Please design the input pinion of a 5:1 right-angle wheel gearbox. Zero is where its axis meets the wheel's.

It drives a 45-tooth straight crown wheel: module 3 at the outer end, cone distance 68.8 mm, face 14 mm, flat flanks at 22.5 degrees. The two flanks of each gap would meet on a line through zero, 5.6 degrees below the pitch cone; the wheel's teeth stand 0.55 modules above that cone. Two 20 x 42 x 12 bearings sit at 72 to 84 and 104 to 116, with a spacer between them and a 0.5 mm shim at each end of the stack. The pinion goes in from outside, through a 39 mm throat. A 20 mm lip seal runs at 124 to 131.

Beyond that, a drive fork covers 134 to 168: 18-tooth spline, module 1, 20 mm over the teeth, with a 6.1 mm cross hole at 150.

Peak torque is 27.5 N m, reversing, at 330 rpm, in oil. Our shop can mill and hob teeth, but not generate or lap bevels. Quantity: 4,000 a year.

The ratio gives nine teeth, and so few want a long addendum: 1.3 modules here. That makes the head 34.6 mm across, which still passes the throat.

Head, bearing seats, seal track and spline are one turned piece of 16MnCr5. The crown's flanks are flat, so I work out the pinion's flank to roll on them and mill it; no generator is needed. At the middle of the face the teeth carry 27.5 / 0.0121 = 2,270 N, about 200 MPa at the root with a form factor of 0.3. That calls for case-hardening, which also gives the lip seal a hard track.

The bearing stack sits between the collar behind the head and a circlip groove at 116.5. A 15.4 mm neck before the spline lets the hob run out. The weakest section in torsion is the cross hole, at 56 MPa.

The model, in build123d:

```python
"""Bevel pinion."""

import math
from build123d import *

def sin(a):
    return math.sin(math.radians(a))


def cos(a):
    return math.cos(math.radians(a))


def tan(a):
    return math.tan(math.radians(a))


def polar(r, *angles, at=(0, 0)):
    return [(at[0] + r * cos(a), at[1] + r * sin(a)) for a in angles]


CENTRE = [(0, 0)]
BEARINGS = {"6004": (20, 42, 12), "6005": (25, 47, 12), "6006": (30, 55, 13), "6201": (12, 32, 10), "6202": (15, 35, 11), "6203": (17, 40, 12), "6206": (30, 62, 16)}
K6 = 0.006  # on the radius of a bearing's seat
SHIM = 0.5  # picked from 0.1 to 1 at assembly, for 0.05 of end play and for the bevels' contact and backlash
SPLINE_M = 1
SPLINE_TEETH = 18
SPLINE_BACKLASH = 0.05
SPLINE_NECK = 15.4
SPLINE_D = SPLINE_M * (SPLINE_TEETH + 2)
RUN_OUT = 9.5
THROAT = 22
END_YOKE_L = 56
YOKE_PIN_Z = 40
YOKE_PIN_D = 6.1
PINION_SEATS = (72, 104)
BOX_CROSS = 190
PINION_CLIP = PINION_SEATS[1] + BEARINGS["6004"][2] + SHIM
BEVEL_M = 3
BEVEL_TEETH = 9
CROWN_TEETH = 45
BEVEL_BACKLASH = 0.15
BEVEL_ADDENDUM = 1.3
BEVEL_DEDENDUM = 0.95
BEVEL_CONE = math.degrees(math.atan2(BEVEL_TEETH, CROWN_TEETH))
BEVEL_R = BEVEL_M * math.hypot(BEVEL_TEETH, CROWN_TEETH) / 2
VEE_FLANK = 22.5
VEE_SLOPE = BEVEL_CONE + 5.6


def rounded(points, closed=True):
    """The corners with their radii and chamfers worked out: (point, centre of the arc that ends there, or None)."""
    out = []
    for k, corner in enumerate(points):
        p, size = Vector(*corner[:2]), corner[2] if len(corner) > 2 else 0
        if not size or not closed and k in (0, len(points) - 1):
            out.append((p, None))
            continue
        a, b = ((Vector(*points[i % len(points)][:2]) - p).normalized() for i in (k - 1, k + 1))
        half = a.get_angle(b) / 2
        reach = size / tan(half) if size > 0 else -size
        out += [(p + a * reach, None), (p + b * reach, p + (a + b).normalized() * (size / sin(half)) if size > 0 else None)]
    return out


def outline(points, plane=Plane.XY):
    """A sketch through the corners."""
    path = rounded(points)
    with BuildSketch(plane) as sketch:
        with BuildLine():
            for (a, _), (b, centre) in zip(path, path[1:] + path[:1]):
                if centre is not None:
                    ThreePointArc(a, centre + ((a + b) / 2 - centre).normalized() * (a - centre).length, b)
                elif (b - a).length > 1e-6:
                    Line(a, b)
        make_face()
    return sketch.sketch


def section(points):
    """Half a section (r, z), to be revolved about z."""
    return outline(points, Plane.XZ)


def discs(points, r, z):
    with BuildSketch(Plane.XY.offset(z)) as sketch:
        with Locations(*points):
            Circle(r)
    return sketch.sketch


def toothed(flank, teeth, z, root_bulge=None):
    """A wheel's outline from one flank, (radius, half the tooth's angle) from root to tip; the first tooth stands on +x."""
    with BuildSketch(Plane.XY.offset(z)) as sketch:
        with BuildLine():
            for k in range(teeth):
                a, b = 360 * k / teeth, 360 * (k + 1) / teeth
                up, down = ([polar(r, a + side * half)[0] for r, half in flank] for side in (-1, 1))
                for points in (up, down):
                    ThreePointArc(*points) if len(points) == 3 else Spline(*points)
                ThreePointArc(up[-1], *polar(flank[-1][0], a), down[-1])
                ThreePointArc(down[0], *polar(root_bulge or flank[0][0], (a + b) / 2), *polar(flank[0][0], b - flank[0][1]))
        make_face()
    return sketch.sketch


def involute(module, teeth, helix, backlash, radii):
    """(radius, half the tooth's angle) of a 20 degree involute tooth; radii in modules from the pitch circle."""
    pitch, angle = module * teeth / 2 / cos(helix), math.atan(tan(20) / cos(helix))
    inv = lambda a: math.tan(a) - a
    at_pitch = math.pi / 2 / teeth - backlash / 2 / pitch + inv(angle)
    return [(r, math.degrees(at_pitch - inv(math.acos(min(pitch * math.cos(angle) / r, 1))))) for r in (pitch + k * module for k in radii)]


def hob_spline(z0, z1):
    flank = involute(SPLINE_M, SPLINE_TEETH, 0, SPLINE_BACKLASH, (-1.25, 0, 1.1))
    extrude(discs(CENTRE, SPLINE_D, z0) - toothed(flank, SPLINE_TEETH, z0), amount=z1 - z0, dir=(0, 0, 1), mode=Mode.SUBTRACT)


def cross_hole(d, z, length):
    """Cuts a hole along x through the axis."""
    with BuildSketch(Plane.YZ) as hole:
        with Locations((0, z)):
            Circle(d / 2)
    extrude(hole.sketch, amount=length / 2, both=True, mode=Mode.SUBTRACT)


def tooth_cone(flank, teeth, z0, z1, root_bulge=None):
    """Bevel teeth that run to an apex at the origin; the flank is given at z = 1."""
    with BuildPart() as cone:
        loft([toothed([(r * z, half) for r, half in flank], teeth, z, root_bulge and root_bulge * z) for z in (z0, z1)], ruled=True)
    return cone.part


def on_cone(distance, angle):
    return distance * sin(angle), distance * cos(angle)


def spline_end(cross):
    """A shaft's end, from its seal track to 1 mm short of the drive fork's inner end; cross is the z of the centre of the fork's universal joint."""
    start, end = cross - END_YOKE_L - 1, cross - THROAT - 1
    return [(SPLINE_D / 2, start - 2), (SPLINE_NECK / 2, start + 1, 1), (SPLINE_NECK / 2, start + RUN_OUT, 1), (SPLINE_D / 2, start + RUN_OUT + 2), (SPLINE_D / 2, end, -1.5), (0, end)]


def spline_span(cross):
    return cross - END_YOKE_L - 2 + RUN_OUT, cross - THROAT - 1


def tooth_angle(addendum):
    return math.degrees(math.atan(addendum * BEVEL_M / BEVEL_R))


def pinion_flank():
    """The flank that rolls on the crown's flat one, as (radius at z = 1, half the tooth's angle), and the radius of the root."""
    pitch_line = Vector(cos(BEVEL_CONE), 0, sin(BEVEL_CONE))
    normal = Vector(0, cos(VEE_FLANK), 0) + Vector(-sin(VEE_SLOPE), 0, cos(VEE_SLOPE)) * sin(VEE_FLANK)
    points = []
    for k in range(-1200, 1200, 2):
        n = normal.rotate(Axis.Z, k / 100)
        c = (pitch_line - n * pitch_line.dot(n)).rotate(Axis.X, k / 100 * CROWN_TEETH / BEVEL_TEETH)
        points.append((math.hypot(c.Y, c.Z) / c.X, math.degrees(math.atan2(c.Y, c.Z) - BEVEL_BACKLASH / BEVEL_M / BEVEL_TEETH)))
    rolling = [p for p in points[points.index(min(points)):] if p[0] < tan(BEVEL_CONE + tooth_angle(BEVEL_ADDENDUM + 0.08))]
    (base, half), step = rolling[0], (rolling[-1][0] - rolling[0][0]) / 6
    flank = [min(rolling, key=lambda p: abs(p[0] - base - k * step)) for k in range(7)]
    return [(base - step / 2, half + 0.1), *flank], tan(BEVEL_CONE - tooth_angle(BEVEL_DEDENDUM))


PINION_TIP = BEVEL_CONE + tooth_angle(BEVEL_ADDENDUM)
PINION_TOE, PINION_HEEL, PINION_BACK = 53.5, 68.5, PINION_SEATS[0] - SHIM  # a shim behind the head sets its distance from the apex
PINION_GROOVE = (19, 1.3)  # DIN 471 20 x 1.2
PINION = [(0, PINION_TOE), (PINION_TOE * tan(PINION_TIP), PINION_TOE), on_cone(BEVEL_R, PINION_TIP), (12.7, PINION_HEEL, 0.8), (12.7, PINION_BACK), (10 + K6, PINION_BACK), (10 + K6, PINION_CLIP),
          (PINION_GROOVE[0] / 2, PINION_CLIP), (PINION_GROOVE[0] / 2, PINION_CLIP + PINION_GROOVE[1]), (10, PINION_CLIP + PINION_GROOVE[1]), *spline_end(BOX_CROSS)]

flank, root = pinion_flank()
with BuildPart() as gaps:
    extrude(discs(CENTRE, 25, PINION_TOE - 1), amount=PINION_HEEL - PINION_TOE + 1)
    add(tooth_cone(flank, BEVEL_TEETH, PINION_TOE - 2, PINION_HEEL + 1, root), mode=Mode.SUBTRACT)
with BuildPart() as pinion:
    revolve(section(PINION), Axis.Z)
    add(gaps.part, mode=Mode.SUBTRACT)
    hob_spline(*spline_span(BOX_CROSS))
    cross_hole(YOKE_PIN_D, BOX_CROSS - YOKE_PIN_Z, 30)

result = pinion.part
```
